A toy helicopter's four-blade rotor is made of two stacked bars with two blades each. Design the upper bar. Heights are from the top of the lower bar's hub.

- Both turn freely on a plastic spindle of 6, spun by hand.
- The lower hub is 12 across. A straight notch crosses its top, 2.06 wide and 0.9 deep. This bar's blades must lie along that notch and stay there.
- A fixed cap sits 2.35 above the lower hub when the rotor is at its highest; leave 0.15 of play under it.
- The tail rotor's circle comes within 75.8 of the spindle's axis, at the blades' height.
- Children will flick and bend the blades, so no sharp corners.
- The two bars are cemented together for good.
- Make 200,000 a year, cheaply.

The bar is one flat ABS moulding, with a hub 12 across and 2.2 thick to leave the 0.15 under the cap. The bore is 6.2, a loose running fit on the 6 mm spindle.

Two dogs under the hub, 2 wide and 0.8 deep, drop into the lower bar's notch with 0.03 a side for cement. They lie in line with the blades, so the notch sets the crossing angle and no jig is needed.

The blades reach 70.5, which clears the tail rotor's circle by 5.3. They are 9.6 wide and 1.4 thick, thin enough to flex when bent, with 4 mm radii at the tips. Near the hub they narrow on one edge, which gives the look of a blade root.

The two corners where each blade narrows, 10 and 12.5 from the axis, are rounded to 2 mm. Level with the blades the hub widens to a collar 14 across. A radius of 0.5 mm runs right round the hub under the collar, and another up each edge of a blade where it meets the collar. Left sharp, these corners would miss the need just where a bent blade is stressed most, and it might crack there. The collar keeps the radius under the blades clear of those at their edges.

The blades lie flush with the hub's top face, so hub, dogs and blade undersides all form on one side of the mould.

The part in build123d (millimetres):

```python
"""Upper rotor bar."""

import math
from build123d import *

LEAD = 0.3
PLAN, SIDE, FRONT = "z", "x", "y"  # sketch planes by their normal: outlines are (x, y), (y, z) and (x, z)
UP = (0, 0, 1)
CUT = Mode.SUBTRACT
APART = Mode.PRIVATE


def spot(view, point, level):
    """The point of a sketch, in space."""
    u, v = point[:2]
    return Vector({PLAN: (u, v, level), SIDE: (level, u, v), FRONT: (u, level, v)}[view])


def box(u0, u1, v0, v1):
    return [(u0, v0), (u1, v0), (u1, v1), (u0, v1)]


def shrunk(outline, by):
    """An outline with each side moved inward."""
    turn = math.copysign(1, sum(a[0] * b[1] - b[0] * a[1] for a, b in zip(outline, outline[1:] + outline[:1])))
    out = []
    for a, p, b in zip(outline[-1:] + outline[:-1], outline, outline[1:] + outline[:1]):
        m, n = (Vector(s[1] - t[1], t[0] - s[0]).normalized() * turn for s, t in ((a, p), (p, b)))
        step = (m + n) * (by / (1 + m.dot(n)))
        out.append((p[0] + step.X, p[1] + step.Y, *(r - by for r in p[2:])))
    return out


def sketch(view, outline, level):
    """A face from its corners; a corner's third figure is its radius."""
    face = Face(Wire.make_polygon([spot(view, p, level) for p in outline]))
    for p in outline:
        if len(p) > 2:
            face = face.fillet_2d(p[2], [face.vertices().sort_by_distance(spot(view, p, level))[0]])
    return face


def feature(solid, mode=Mode.ADD, both=False):
    """Adds a solid to the piece or cuts it away; both: on the right side too."""
    solids = [*solid.solids(), *(solid.mirror(Plane.YZ).solids() if both else [])]
    if mode != APART:
        add(solids, mode=mode)
    return solid


def pad(view, outline, start, end, draft=0, mode=Mode.ADD, both=False):
    """Extrudes an outline from start to end, narrowing by the draft."""
    base = sketch(view, outline, start)
    if not draft:
        return feature(Solid.extrude(base, spot(view, (0, 0), end - start)), mode, both)
    tip = sketch(view, shrunk(outline, abs(end - start) * math.tan(math.radians(draft))), end)
    return feature(Solid.make_loft([base.outer_wire(), tip.outer_wire()], ruled=True), mode, both)


def boss(view, centre, d, start, end, draft=0, mode=Mode.ADD, both=False):
    """A round boss or hole from start to end, narrowing by the draft."""
    high, across = abs(end - start), Vector(0, 1, 0) if view == SIDE else Vector(1, 0, 0)
    base = Plane(spot(view, centre, start), across, spot(view, (0, 0), end - start))
    narrow = d / 2 - high * math.tan(math.radians(draft))
    return feature(Solid.make_cone(d / 2, narrow, high, base) if draft else Solid.make_cylinder(d / 2, high, base), mode, both)


def turned(view, centre, profile, mode=Mode.ADD, both=False):
    """Revolves a profile of (radius, level) about the axis through centre."""
    across = Vector(0, 1, 0) if view == SIDE else Vector(1, 0, 0)
    corners = [spot(view, centre, p[1]) + across * p[0] for p in profile]
    face = Face(Wire.make_polygon(corners))
    for p, corner in zip(profile, corners):
        if len(p) > 2:
            face = face.fillet_2d(p[2], [face.vertices().sort_by_distance(corner)[0]])
    return feature(Solid.revolve(face, 360, Axis(spot(view, centre, 0), spot(view, (0, 0), 1))), mode, both)


def bore(view, centre, d, mouth, end, both=False):
    """A hole for a pin or peg, with a lead-in at its mouth."""
    inward = math.copysign(LEAD, end - mouth)
    turned(view, centre, [(0, mouth), (d / 2 + LEAD, mouth), (d / 2, mouth + inward), (d / 2, end), (0, end)], CUT, both)


def inside_corners(solid):
    """The edges at which two faces meet in a sharp hollow."""
    def hollow(edge):
        faces, middle = solid.faces().filter_by(lambda face: edge in face.edges()), edge @ 0.5
        a, b = faces[0].normal_at(middle), faces[-1].normal_at(middle)
        return a.dot(b) < 0.8 and solid.is_inside(middle + (a - b) * 0.02)
    return solid.edges().filter_by(hollow)


BLADE_T = 1.4
BAR_HUB_D, BAR_HUB_T = 12, 2.2
BAR_COLLAR_D, BLADE_ROOT_R = 14, 0.5  # the collar leaves room for the radius under it
BLADE_RADII = (75, 70.5)
BLADE_W = 9.6
SPINDLE_D = 6
DOG_W = 2
DOG_H = 0.8


def rotor_bar(radius):
    """Two blades, flush with the top of their hub."""
    half = BLADE_W / 2
    with BuildSketch(Plane.XY.offset(BAR_HUB_T - BLADE_T), mode=APART) as blades:
        for turn in (0, 180):
            blade = sketch(PLAN, [(4, -half + 2.4), (10, -half + 2.4, 2), (12.5, -half, 2), (radius, -half, 4), (radius, half, 4), (2, half)], 0)
            add(blade.rotate(Axis.Z, turn))
    extrude(blades.sketch, BLADE_T, dir=UP)
    boss(PLAN, (0, 0), BAR_COLLAR_D, BAR_HUB_T - BLADE_T, BAR_HUB_T)
    boss(PLAN, (0, 0), BAR_HUB_D, 0, BAR_HUB_T)


with BuildPart() as bar:
    rotor_bar(BLADE_RADII[1])
    # Radii round the hub under its collar, and where the blades' edges meet the collar
    fillet(inside_corners(bar.solids()[0]), BLADE_ROOT_R)
    # Dogs, which key it to the lower bar
    pad(PLAN, box(-5.8, 5.8, -DOG_W / 2, DOG_W / 2), 0, -DOG_H)
    bore(PLAN, (0, 0), SPINDLE_D + 0.2, BAR_HUB_T, -DOG_H)

result = bar.part
```
